One piece must join a ball nut to a hollow push rod, slide in a 50 mm bore and pass on 4,058 N both ways and 3.8 N m. Its rear face, on the nut's flange, is zero: the nut's 28 mm body reaches 32 mm forward, and four M5 screws on a 38 mm circle at 45 degrees reach 10 mm. The nut's 48 mm flange has two flats, 20 mm from the axis on the -x and +x sides. The rod brings an M33 x 1.5 thread 24 mm long, a 3 mm relief, then a shoulder and a 34.93 mm outside; its end is bored to pass over the nut. A fixed guide key, 8 mm wide with its inner face 20.5 mm from the axis, runs along the -x side; its ends are chamfered 1 mm on both flanks. Also to be carried are two split wear rings (49.92 mm outside, 1.5 thick, 7.8 wide), a 2.5 x 6 mm pin to stop each turning, and a split magnet 48.6 x 43 x 4.8 mm. Air must pass from end to end. Length is limited to 50 mm, and 1,000 are built a year.

Nut, rod and rings have to share one axis, so their seats are turned in a single holding, from 6061-T6. Hard anodising protects the sliding flanks.

The 49.2 mm body clears the bore by 0.4 mm, so only the rings touch. Their grooves are as far apart as the 50 mm length sensibly allows, starting at 4 and 38 mm, with the magnet between them.

The nut sits in a 28.02 mm bore. The rod's thread starts beyond it, and its shoulder bears on the floor of a 35 x 3 mm pilot. The M5 holes end at 15 mm, 2 mm short of the larger thread bore.

The 8.2 mm keyway flares at both ends to find the key. Opposite it, a flat-floored channel 8 mm wide runs about 2.5 mm below the ring grooves, so air passes under the rings. The ring pins stand in this channel and keep the rings' gaps on the keyway.

The model, in CadQuery:

```python
"""Piston."""

import math
import cadquery as cq

LEAD_IN = 0.5
M5_D, M5_CORE = 5, 4.2  # thread, tap drill
DRILL_PAST = 3  # a tap drill goes so far beyond the thread
BORE = 50
NUT_CIRCLE = 38
SCREW_ANGLES = (45, 135, 225, 315)  # of the nut's screws
PISTON_D, PISTON_LENGTH, PISTON_NUT_BORE, PISTON_NUT_DEPTH, PISTON_THREAD = 49.2, 50, 28.02, 17, 12
RING_D = 49.92
RING_THICK = 1.5
RING_GROOVE = 8
RING_ZS = (4, 38)
RING_PIN_LENGTH = 6
RING_PIN_TOP = 24.5
RING_PIN_SEAT_D, RING_PIN_DRILL_D, RING_PIN_DRILL_PAST = 2.48, 2.3, 0.6
MAGNET_GROOVE_D = 42.9
MAGNET_WIDTH = 5
MAGNET_Z = 21
KEYWAY_WIDTH, KEYWAY_FLOOR, AIRWAY_WIDTH, AIRWAY_FLOOR = 8.2, 20, 8, 21
KEYWAY_FLARE = (3, 1.5)  # along and across: it catches the key from 6 degrees off
ROD_THREAD_D = 33
ROD_PILOT_D = 35
ROD_PILOT = 3
RELIEF = 3
RELIEF_OVER = 0.5
RING_PIN_ZS = [z + RING_GROOVE / 2 for z in RING_ZS]
RING_PIN_DEPTH = AIRWAY_FLOOR + RING_PIN_LENGTH - RING_PIN_TOP


def polar(d, angles):
    return [(d / 2 * math.cos(math.radians(a)), d / 2 * math.sin(math.radians(a))) for a in angles]


NUT_SCREWS = polar(NUT_CIRCLE, SCREW_ANGLES)


def ring(outside, inside, height, z):
    return cq.Workplane("XY", origin=(0, 0, z)).circle(outside / 2).circle(inside / 2).extrude(height)


def screw_holes(d, depth):
    return cq.Workplane("XY").pushPoints(NUT_SCREWS).circle(d / 2).extrude(depth)


def pin_holes(d, depth):
    floor = cq.Workplane("YZ", origin=(AIRWAY_FLOOR, 0, 0))
    return floor.pushPoints([(0, z) for z in RING_PIN_ZS]).circle(d / 2).extrude(-depth)


part = (
    cq.Workplane("XY")
    .circle(PISTON_D / 2)
    .extrude(PISTON_LENGTH)
    .faces(">Z")
    .workplane()
    .cboreHole(PISTON_NUT_BORE, ROD_THREAD_D, PISTON_LENGTH - PISTON_NUT_DEPTH)
    .faces(">Z")
    .workplane()
    .hole(ROD_PILOT_D, ROD_PILOT)
    .faces("<Z or >Z")
    .edges()
    .chamfer(LEAD_IN)
)
relief = cq.Workplane("XY", origin=(0, 0, PISTON_NUT_DEPTH)).circle((ROD_THREAD_D + RELIEF_OVER) / 2).extrude(RELIEF)
part = part.cut(relief)

for z in RING_ZS:
    part = part.cut(ring(BORE, RING_D - 2 * RING_THICK, RING_GROOVE, z))
part = part.cut(ring(BORE, MAGNET_GROOVE_D, MAGNET_WIDTH, MAGNET_Z))

half, (along, across) = KEYWAY_WIDTH / 2, KEYWAY_FLARE
flank = [(half + across, 0), (half, along), (half, PISTON_LENGTH - along), (half + across, PISTON_LENGTH)]
keyway = (
    cq.Workplane("YZ", origin=(-KEYWAY_FLOOR, 0, 0))
    .polyline(flank + [(-y, z) for y, z in flank[::-1]])
    .close()
    .extrude(-PISTON_D / 2)
)
airway = (
    cq.Workplane("XY")
    .box(BORE, AIRWAY_WIDTH, PISTON_LENGTH, centered=(False, True, False))
    .translate((AIRWAY_FLOOR, 0, 0))
)
part = part.cut(keyway).cut(airway)

result = (
    part.cut(screw_holes(M5_D, PISTON_THREAD))
    .cut(screw_holes(M5_CORE, PISTON_THREAD + DRILL_PAST))
    .cut(pin_holes(RING_PIN_SEAT_D, RING_PIN_DEPTH))
    .cut(pin_holes(RING_PIN_DRILL_D, RING_PIN_DEPTH + RING_PIN_DRILL_PAST))
)
```
